This is the left end wall of a moving shelf carrier. It closes a folded tray and passes the carrier's weight to its pivot.

Datum is the pivot axis. The tray reaches 135 mm to the front and rear, 262 mm down and 123 mm up; tray and shelf are welded to the wall's inner face. Outside lies a trunnion plate, 226 × 104 mm, with four M6 threads 101 mm in front of and behind the pivot, at 60 mm above and 20 mm below it. The trunnion's weld bulges at the pivot and needs a 28 mm opening. The welding jig has a 10 mm pin 30 mm above the pivot.

The pivot takes 466 N and a levelling moment of 112 N m. The cabinet opening's edge lies 20 mm outboard of the tray's end and 32 mm in front of the tray, and hands must not slip through that gap. A light curtain in the opening stops the carriers when a hand reaches in. At the bottom of the round, the carrier's top corners pass close to the torque tube, a drive shaft 50.8 mm across. Yearly need: 1,600.

The trunnion plate spreads the load, so the wall can be thin. I laser cut it from 2 mm DC01, fold it once and powder coat it with the carrier.

The wall runs from 262 mm below the pivot to 118 mm above, 5 mm short of the tray's top. Four 6.6 mm holes take the M6 bolts. Weight and levelling moment together put at most about 370 N on one bolt, which is 31 MPa of bearing in 2 mm sheet. The 28 mm and 10 mm holes clear the trunnion's weld and locate the jig.

At the front, the sheet folds outward into a lip that reaches 16 mm beyond the tray's end. Seen from the front, it leaves 4 mm to the opening's edge, too narrow for a finger, and it stiffens the wall's front edge. It has a row of seven 5 mm holes. The lip stops only a straight reach: the opening's edge ends 30 mm in front of it, so fingers can still get round it at a slant. It does not meet the need alone, and the carriers must never run with the light curtain bridged.

CAD program (CadQuery, mm):

```python
"""Left carrier end."""

import cadquery as cq

FRAME = 2
CLEAR = {3: 3.4, 4: 4.5, 5: 5.5, 6: 6.6, 8: 9, 10: 11, 12: 13.5}
CARRIER_HALF, CARRIER_LIP = 740, 756
CARRIER_D = 270
CARRIER_Z = (-262, 123)
END_TOP = CARRIER_Z[1] - 5  # the ends' corners pass the torque tube at 10
PERFORATION = dict(x=750.5, d=5, z=-216, pitch=53, count=7)
PIVOT_HOLES = [(28, 0), (10, 30)]  # size and height in each end: room for the trunnion's weld; the welding jig's pin
TRUNNION_RISE = 20
TRUNNION_BOLTS = [(u, TRUNNION_RISE + v) for u in (-101, 101) for v in (-40, 40)]


def make_right_carrier_end():
    lip, back, front = CARRIER_LIP - CARRIER_HALF, CARRIER_D / 2, -CARRIER_D / 2 - FRAME
    end = (
        cq.Workplane("XY", origin=(0, 0, CARRIER_Z[0]))
        .moveTo(0, back)
        .lineTo(0, front + 2 * FRAME)
        .tangentArcPoint((2 * FRAME, front), relative=False)
        .lineTo(lip, front)
        .lineTo(lip, front + FRAME)
        .lineTo(2 * FRAME, front + FRAME)
        .tangentArcPoint((FRAME, front + 2 * FRAME), relative=False)
        .lineTo(FRAME, back)
        .close()
        .extrude(END_TOP - CARRIER_Z[0])
    )
    end = end.cut(cq.Workplane("YZ").pushPoints(TRUNNION_BOLTS).circle(CLEAR[6] / 2).extrude(FRAME))
    for d, z in PIVOT_HOLES:
        end = end.cut(cq.Workplane("YZ").center(0, z).circle(d / 2).extrude(FRAME))
    perforation = (
        cq.Workplane("XZ")
        .workplane(offset=CARRIER_D / 2)
        .pushPoints([(PERFORATION["x"] - CARRIER_HALF, PERFORATION["z"] + k * PERFORATION["pitch"]) for k in range(PERFORATION["count"])])
        .circle(PERFORATION["d"] / 2)
        .extrude(FRAME)
    )
    return end.cut(perforation)


result = make_right_carrier_end().mirror("YZ")
```
